Connect a gearmotor shaft to a plastic wheel. Measure from the gearbox's front face, outward. The shaft is 3 mm, 10 mm long, with a flat that leaves 2.5 mm; a bush 4 mm across stands 0.6 mm proud round it. The wheel has a hexagonal socket, 6.85 mm across flats, with its mouth at 15.3 mm and its floor at 23 mm. An M3 screw comes through the floor and reaches 4.9 mm past it toward the gearbox. A deck lies 5 mm above the axis and ends at 1 mm; the wheel's inner face is at 8.5 mm. Whatever turns outside a 5 mm radius must pass between the two. Torque is 0.04 N m, 0.11 at stall, both ways. The wheel's middle, at 20.5 mm, carries 3.7 N and, at 24.5 mm radius, a side force of 1.6 N. Users own only a cross-head screwdriver. 8,000 a year.

All faces but the hexagon are round, so it is turned from brass bar, to 9 mm across, in two set-ups. C360 cuts freely, which suits a part with two threads. The hexagon is milled.

The body starts at 1 mm and is 22 mm long, so its end rests on the socket's floor. The bore is 3.03 mm and takes 9 mm of shaft. A tapped M3 cross hole, 5 mm from the gearbox, lets a screw press on the flat. A cross-recessed head, 5.6 mm wide, then turns with 1.2 mm to the deck's edge and 0.7 mm to the wheel.

The last 8 mm are a hexagon, 6.7 mm across flats, with 0.15 mm of play and a tapered lead-in. It drives on six flats, with about 2 MPa on the plastic at stall. Its end is tapped M3, 7 mm deep, for the wheel's screw. Bending at the cross hole is only about 3 MPa.

The part in FreeCAD (millimetres):

```python
"""Coupling. Bore for the 3 mm D-shaft of an N20; the 6.7 hexagon fits the wheel's 6.85 socket. Z runs outward from the inner end, which lies 1 mm off the gearbox's front face."""

import math

import FreeCAD as App
import Part
from FreeCAD import Vector

M3 = 3
COUPLING_D = 9
COUPLING_L = 22
HEX_AF, HEX_L, HEX_LEAD_IN = 6.7, 8, 1.5
SHAFT_BORE_D, SHAFT_BORE_L = 3.03, 10
SET_SCREW_Z = 4
WHEEL_THREAD_L, M3_TAP_DRILL = 7, 2.5
COUPLING_CHAMFER = 0.4

shoulder, outside, bore, core, c = COUPLING_L - HEX_L, COUPLING_D / 2, SHAFT_BORE_D / 2, M3_TAP_DRILL / 2, COUPLING_CHAMFER
profile = [Vector(x, 0, z) for x, z in (
    (bore + c, 0), (outside - c, 0), (outside, c), (outside, COUPLING_L - HEX_LEAD_IN), (outside - HEX_LEAD_IN, COUPLING_L), (M3 / 2 + c, COUPLING_L), (M3 / 2, COUPLING_L - c),
    (M3 / 2, COUPLING_L - WHEEL_THREAD_L), (core, COUPLING_L - WHEEL_THREAD_L), (core, SHAFT_BORE_L + 0.15), (bore, SHAFT_BORE_L), (bore, c))]
coupling = Part.Face(Part.makePolygon(profile + profile[:1])).revolve(Vector(0, 0, 0), Vector(0, 0, 1), 360)

hex_r = HEX_AF / 2 / math.cos(math.radians(30))
corners = [Vector(hex_r * math.cos(math.radians(a)), hex_r * math.sin(math.radians(a)), shoulder) for a in range(30, 390, 60)]
hexagon = Part.Face(Part.makePolygon(corners + corners[:1])).extrude(Vector(0, 0, HEX_L))
coupling = coupling.cut(Part.makeCylinder(COUPLING_D, HEX_L, Vector(0, 0, shoulder)).cut(hexagon))

set_screw = Part.makeCylinder(M3 / 2, 2 * COUPLING_D, Vector(-COUPLING_D, 0, SET_SCREW_Z), Vector(1, 0, 0))
coupling = coupling.cut(set_screw)

result = coupling
Part.show(result)
```
